A small robot's arm needs a smooth outer cover that hides the screw on its shoulder axis, goes on by hand pressure and can be prised off again. It meets the arm's inner half at the plane z = 0 in an oval 58.5 mm long and 34 mm wide, centred 17 mm below the axis, where a lip about 1 mm thick stands up 1.2 mm inside the edge; two 6.4 mm sockets lie 15.5 and 33 mm below the axis, with mouths at z 1.6 and at least 3 mm of depth. At its lower tip the inner half has a notch just under the seam, 5 mm wide and 1 mm high, where a blade can lift the cover's edge. The screw's head reaches z 6.2 within 2 mm of the axis, over an 8 mm washer that ends at z 4.6, nothing limits the cover further out, and children will grab it; 20,000 a year.

A visible cover without a screw has to hold by its own fit. I mould it in cream ABS as a dome 11.8 mm high with 2.2 mm walls, which clears the screw's head and leaves no edge to catch a finger.

Two pegs on its inside enter the sockets. Each is about 6.5 mm across with eight small ribs out to 6.6 mm, so it grips a 6.4 mm socket even when both parts are moulded to their loosest. The pegs are hollow, with a 4.4 mm bore, which avoids thick plastic behind the show face and so sink marks there. Their tips are tapered to find the sockets.

The pegs also place the cover, since they sit without play. Round the edge a rebate takes the inner half's lip with 0.1 mm of play, so under a sideways knock the lip stops the cover before the pegs bend further than that. Dome, rebate and pegs all draw along z, and the tool is a plain two-part one.

CAD program (CadQuery, mm):

```python
"""Outer paddle. The origin lies on the shoulder axis, in the plane where the halves meet; x points up along the arm, so below the axis is -x, and z points toward the dome's crown."""

import math
import cadquery as cq

WALL = 2.2
DRAFT, PIN_DRAFT = 0.7, 0.55  # degrees: on bosses and ribs, and on long pins and walls
LIP_H = 1.2
LIP_PLAY = 0.1
CRUSH = 0.2
CRUSH_W = 0.7
PEG_STRAIN = 0.014  # of a peg under its ribs, shared between peg and socket
LEAD_IN = 0.4
PADDLE_L = 58.5
PADDLE_W = 34
PADDLE_N = 2.15
PADDLE_OUT = 11.8
PADDLE_DROP = 17
PEG_D = 6.4
PEG_L = 3
PEG_XS = (-15.5, -33)
PEG_Z = 1.6


def polar(r, angle):
    return r * math.cos(math.radians(angle)), r * math.sin(math.radians(angle))


def post(x, z0, z1, d, draft):
    """A pin, boss or hole of diameter d at its start; it widens toward its end by the draft."""
    length = abs(z1 - z0)
    way = cq.Vector(0, 0, math.copysign(1, z1 - z0))
    end_r = d / 2 + length * math.tan(math.radians(draft))
    return cq.Workplane(obj=cq.Solid.makeCone(d / 2, end_r, length, cq.Vector(x, 0, z0), way))


def cored(x, z, depth, d):
    """A cored hole from its mouth at z, where its pin is drawn out."""
    return post(x, z - 1, z + depth, d + 6 * math.tan(math.radians(PIN_DRAFT)), -PIN_DRAFT)


def peg(x, root, tip, bore):
    """A peg that is pressed downward into a bore; its knurl grips even where both are moulded to their loosest."""
    start = tip + LEAD_IN
    d = bore * (1 + PEG_STRAIN) - (root - start) * math.tan(math.radians(PIN_DRAFT))
    body = post(x, start, root, d, PIN_DRAFT).union(post(x, start, tip, d, -30))
    # crush ribs, each starting with a ramp
    inner, outer = d / 2 - 0.1, (bore + CRUSH) / 2
    rib = (
        cq.Workplane("XZ")
        .polyline([(inner, start), (outer, start + 0.8), (outer, root), (inner, root)])
        .close()
        .extrude(CRUSH_W / 2, both=True)
    )
    for k in range(8):
        body = body.union(rib.rotate((0, 0, 0), (0, 0, 1), 45 * k).translate((x, 0, 0)))
    return body


def oval_point(angle, rx, ry, n):
    c, s = polar(1, angle)
    k = (abs(c) ** n + abs(s) ** n) ** (-1 / n)
    return rx * k * c, ry * k * s


def oval(z, rx, ry, n):
    """A closed outline at z, hung below the axis: half sizes rx and ry, fullness n (2 is an ellipse)."""
    count = 24
    points = []
    for k in range(count):
        x, y = oval_point(45 + 360 * k / count, rx, ry, n)
        points.append(cq.Vector(x - PADDLE_DROP, y, z))
    edge = cq.Edge.makeSpline(points, periodic=True, parameters=list(range(count + 1)))
    return cq.Wire.assembleEdges([edge])


def skin(rows, wall=0.0):
    """A smooth body through rows (z, rx, ry, n), or the room a wall inside it; the first row keeps its level."""
    sections = []
    for k, (z, rx, ry, n) in enumerate(rows):
        a, b = rows[max(k - 1, 0)], rows[min(k + 1, len(rows) - 1)]
        leans = [math.atan2(a[i] - b[i], b[0] - a[0]) if k else 0.0 for i in (1, 2)]
        drop = wall * math.sin(sum(leans) / 2)
        ins = [wall * math.cos(t) + (wall * math.sin(t) - drop) * math.sin(t) / max(math.cos(t), 0.3) for t in leans]
        sections.append(oval(z - drop, rx - ins[0], ry - ins[1], n))
    return cq.Workplane(obj=cq.Solid.makeLoft(sections))


def quarter(last, count):
    """Steps (rise, tuck) from 0 to 1 along an elliptic arc that ends at the angle last and starts with a degree of draft."""
    steps = [polar(1, 1.5 + (last - 1.5) * k / count) for k in range(count + 1)]
    (c0, s0), (c1, s1) = steps[0], steps[-1]
    return [((s - s0) / (s1 - s0), (c0 - c) / (c0 - c1)) for c, s in steps]


def dome(row, height):
    z, rx, ry, n = row
    return [
        (z + height * rise, rx * (1 - 0.95 * tuck), ry * (1 - 0.95 * tuck), n + (2 - n) * tuck)
        for rise, tuck in quarter(87, 11)
    ]


def rebate(row, wall=WALL):
    z, rx, ry, n = row
    by = (wall - LIP_PLAY) / 2
    outline = oval(z - 1, rx - by, ry - by, n)
    height = 1 + LIP_H + 2 * LIP_PLAY
    return cq.Workplane(obj=cq.Solid.extrudeLinear(outline, [], cq.Vector(0, 0, height)))


PADDLE_SEAM = (0, PADDLE_L / 2, PADDLE_W / 2, PADDLE_N)
OUTER_ROWS = dome(PADDLE_SEAM, PADDLE_OUT)

paddle = skin(OUTER_ROWS).cut(skin(OUTER_ROWS, WALL)).cut(rebate(PADDLE_SEAM))

boss_room = skin(OUTER_ROWS, WALL / 2)
core_room = skin(OUTER_ROWS, WALL * 0.85).union(
    cq.Workplane("XY", origin=(-50, -5, -5)).box(70, 10, 6, centered=False)
)
for x in PEG_XS:  # pegs
    boss = post(x, PEG_Z + 0.1, PADDLE_OUT, PEG_D + 0.5, DRAFT).intersect(boss_room)
    core = cored(x, PEG_Z - PEG_L, PADDLE_OUT + 3, PEG_D - 2).intersect(core_room)
    paddle = paddle.union(boss).union(peg(x, PEG_Z + 0.1, PEG_Z - PEG_L, PEG_D)).cut(core)

result = paddle
```
